A holding brake squeezes its friction disc between a moving armature and a fixed plate. Design the fixed plate; 6,000 are needed a year.
- Lining that bears on it: radius 43 to 53.5, pressed with 1,140 N, 22 N m on this face.
- It is held by four M5 screws at radius 58.5, at 0° and every 90°, on 9 mm spacers.
- The closed brake is bolted into the motor by four more M5 cap screws at the same radius, at 45°; heads 8.5 mm, and they go in through this plate.
- Four leads of 1.2 mm pass the rim at 75°: two from the brake's coil to a connector glued to the back of this plate, and two forward from it.
- Afterwards a toothed hub, 48 mm across, and its circlip are fitted through the middle.
- Room: housing mouth 134 mm; a cover's rim lies 5.5 mm behind the friction face.

Flatness matters most here, since a dished plate would rub when the brake is released. I blank it from mild steel, grind both faces and zinc plate it, then grind the friction face (z = 0) bare again: zinc is soft and would smear into the lining, and a holding brake slides too little to wear it off, so the 22 N m could not be relied on.

At 4.8 mm it uses nearly all of the 5.5 mm up to the cover and keeps 0.7 mm clear. The lining presses 10 mm inside the screw circle at mid-width, so the plate has little lever to bend over.

The outside is 128 mm. The bore is 70 mm: it leaves the whole lining supported, with 8 mm to spare inside it, and gives the 48 mm hub and circlip pliers an open way in.

Four 5.5 mm holes take the plate's own screws; they are drilled in a jig. At 45° four slots, 10 mm wide and open to the rim, let the mounting screws and their heads pass while the brake stays closed. A 7 mm slot takes the leads.

The part in CadQuery (millimetres):

```python
"""Brake side plate."""

from math import cos, radians, sin
import cadquery as cq

CLEARANCE = {3: 3.4, 4: 4.5, 5: 5.5, 10: 11}
BRAKE_R = 64
BRAKE_SCREW_R = 58.5
BRAKE_NOTCH = 10
SIDE_T = 4.8
SIDE_BORE_R = 35
BRAKE_LEAD_ANGLE = 75
LEAD_NOTCH = 7


def polar(r, angle):
    return (r * cos(radians(angle)), r * sin(radians(angle)))


def circle_of(r, count, start=0):
    return [polar(r, start + 360 * k / count) for k in range(count)]


SPACERS = circle_of(BRAKE_SCREW_R, 4)
SIDE_SLOTS = [(45 + 90 * k, BRAKE_NOTCH) for k in range(4)] + [(BRAKE_LEAD_ANGLE, LEAD_NOTCH)]


def notched_ring(bore, slots, thickness):
    ring = cq.Workplane("XY").circle(BRAKE_R).circle(bore).extrude(thickness)
    for angle, width in slots:
        notch = (
            cq.Workplane("XY")
            .pushPoints([polar(BRAKE_SCREW_R + 5, angle)])
            .slot2D(10 + width, width, angle)
            .extrude(thickness)
        )
        ring = ring.cut(notch)
    return ring


def make_brake_side_plate():
    holes = cq.Workplane("XY").pushPoints(SPACERS).circle(CLEARANCE[5] / 2).extrude(SIDE_T)
    return notched_ring(SIDE_BORE_R, SIDE_SLOTS, SIDE_T).cut(holes)


result = make_brake_side_plate()
```
